Each work lamp on a tracked machine stands on a foot welded to a closed 4 mm deck, whose underside can't be reached. The lamp's yoke is a 26 mm wide strip held by one M6 bolt with a lock nut, and the nut must be reachable from above the deck. Lamp and yoke weigh about 1 kg, with their centre 84 mm above the foot's top. Rough ground shakes them with up to 10 g from any side, in rain and mud. Two lamps per machine make 40 feet a year.

Since the nut can't go under the deck, the foot has to make room for it above. I bend a 36 mm wide strip of 3 mm S235 to a top hat, laser-cut with one 6.6 mm hole in the crown. The tunnel under the crown is 50 mm wide and 23 mm high and open at both ends, so a spanner reaches the nut. Water and mud run out the same way.

The whole foot is 104 mm long and 26 mm high. Its two flanges stand out 24 mm each. The bend lifts the first 3 mm off the deck, which leaves 21 mm each to weld.

A sideways shake is the hard case, because it bends the crown at the hole. At 10 g the lamp pulls 98 N on 84 mm, or 8.2 N m. Half goes each way into a net section of 44 mm³, which gives 93 MPa.

CAD program (CadQuery, mm):

```python
"""Lamp foot."""

import cadquery as cq

CLEAR = {3: 3.2, 4: 4.5, 5: 5.5, 6: 6.6, 8: 9, 10: 11, 12: 13.5, 16: 17.5, 20: 22}
LAMP_FOOT_L = 104
LAMP_FOOT_TOP = 56
LAMP_FOOT_H = 26
LAMP_FOOT_W = 36
LAMP_STRIP = 3

CENTRE = [(0, 0)]
length = LAMP_FOOT_L
top = LAMP_FOOT_TOP
height = LAMP_FOOT_H
width = LAMP_FOOT_W
thickness = LAMP_STRIP
drilled = CENTRE
diameter = CLEAR[6]

half = [
    (top / 2 - thickness, height - thickness),
    (top / 2 - thickness, 0),
    (length / 2, 0),
    (length / 2, thickness),
    (top / 2, thickness),
    (top / 2, height),
]
inner_bends = [half[0], half[4]]
outer_bends = [half[1], half[5]]


def at_bends(bends):
    """Test for edges that pass through the given corners (y, z) on either side."""
    return lambda e: any(
        abs(abs(e.Center().y) - y) < 1e-4 and abs(e.Center().z - z) < 1e-4 for y, z in bends
    )


strip = (
    cq.Workplane("YZ")
    .polyline(half + [(-y, z) for y, z in reversed(half)])
    .close()
    .extrude(width / 2, both=True)
)
strip = strip.edges("|X").filter(at_bends(inner_bends)).fillet(thickness)
strip = strip.edges("|X").filter(at_bends(outer_bends)).fillet(2 * thickness)

bores = cq.Workplane("XY").pushPoints(drilled).circle(diameter / 2).extrude(height)

result = strip.cut(bores)
```
